One vacuum tube has to serve six hoses on a take-out plate. This part shares it out at -60 kPa. Datum: the plate's long edge, on its face.

- Inlet: a G1/8 push-in fitting (ISO 228) with 6 mm of thread, pointing out over the edge. Its body is round at the seat, 11.5 mm across. Its hexagon, 12 mm across flats, starts 3.5 mm from its seat and must be free for a spanner.
- Outlets: six M5 barbs with 2.5 mm bores, 4.5 mm of thread and 8 mm sealing washers. Three point each way along the edge, parallel to the plate.
- Fixing: two M4 socket screws with 7 mm heads, 18 mm apart along the edge and 9.5 mm in from it, with nuts behind the plate.
- Hoses pass over it, so nothing should stand up.

Make 100 a year.

I make it a block of 6061-T6, 30 x 42 x 13 mm, milled, its ports drilled from three sides, and anodised.

The G1/8 thread sets the height: its mouth is 10.3 mm across, which leaves 1 mm above and below, inside the broken edges. The inlet's axis is then 6.5 mm above the plate. The fitting's hexagon has a corner radius of 6.9 and would hit the plate, so the block's end stands 3.5 mm inside the edge and the hexagon begins level with it.

Behind the inlet runs a blind 6 mm gallery. Its 28 mm² about match six barb bores of 4.9 mm² each. The outlets meet it from both sides at 10 mm pitch, which leaves 2 mm between washers.

The screws straddle the inlet, where the block has no outlets. Counterbores 4 mm deep sink their heads flush. A step drilled between thread and gallery lets the tap run clear.

The part in FreeCAD (millimetres):

```python
"""Manifold: origin in the middle of its underside, on the plate's face. The inlet points to +Y, and the plate's long edge lies at y = 24.5."""

import math
import FreeCAD as App
import Part
from FreeCAD import Vector

BREAK = 0.3  # broken edges and small lead-ins
PITCH = {3: 0.5, 4: 0.7, 5: 0.8}
M4_CLEAR, M4_COUNTERBORE = 4.5, 7.5
PORT = 5  # M5 pneumatic port
G18 = 9.728
G18_DRILL = 8.8
BLOCK_W, BLOCK_L, BLOCK_H = 30, 42, 13
BLOCK_PORTS = (-15, -5, 5)
BLOCK_SCREW_Y, BLOCK_SCREW_PITCH, BLOCK_SINK = 15, 18, 4
GALLERY_D, GALLERY_L, BLOCK_TAP_L, INLET_TAP_L, INLET_DRILL_L = 6, 38, 6, 7.5, 9.5
BLOCK_SCREWS = [(i * BLOCK_SCREW_PITCH / 2, BLOCK_SCREW_Y) for i in (-1, 1)]


def core(d):
    """Tap drill of a coarse thread."""
    return d - PITCH[d]


def point(d):
    """Height of a 140 degree drill point."""
    return d / 2 * math.tan(math.radians(20))


block = Part.makeBox(BLOCK_W, BLOCK_L, BLOCK_H, Vector(-BLOCK_W / 2, -BLOCK_L / 2, 0))
block = block.makeChamfer(BREAK, [e for e in block.Edges if e.BoundBox.ZLength < 1e-3])

for x, y in BLOCK_SCREWS:
    block = block.cut(Part.makeCylinder(M4_CLEAR / 2, BLOCK_H + 2, Vector(x, y, -1)))
    block = block.cut(Part.makeCylinder(M4_COUNTERBORE / 2, BLOCK_SINK + 1, Vector(x, y, BLOCK_H - BLOCK_SINK)))

# G1/8 inlet and the blind gallery behind it
step = INLET_DRILL_L + point(G18_DRILL - GALLERY_D)
inlet = [(0, 0), (G18 / 2 + BREAK, 0), (G18 / 2, BREAK), (G18 / 2, INLET_TAP_L), (G18_DRILL / 2, INLET_TAP_L), (G18_DRILL / 2, INLET_DRILL_L),
         (GALLERY_D / 2, step), (GALLERY_D / 2, GALLERY_L), (0, GALLERY_L + point(GALLERY_D))]
points = [Vector(r, BLOCK_L / 2 - depth, BLOCK_H / 2) for r, depth in inlet]
profile = Part.Face(Part.makePolygon(points + points[:1]))
block = block.cut(profile.revolve(Vector(0, 0, BLOCK_H / 2), Vector(0, 1, 0), 360))

for side in (-1, 1):  # three M5 outlets a side
    inward = Vector(-side, 0, 0)
    for y in BLOCK_PORTS:
        mouth = Vector(side * BLOCK_W / 2, y, BLOCK_H / 2)
        block = block.cut(Part.makeCylinder(core(PORT) / 2, BLOCK_W / 2, mouth, inward))
        block = block.cut(Part.makeCylinder(PORT / 2, BLOCK_TAP_L, mouth, inward))
        block = block.cut(Part.makeCone(PORT / 2 + 0.1, PORT / 2, 0.1, mouth, inward))

result = block
Part.show(result)
```
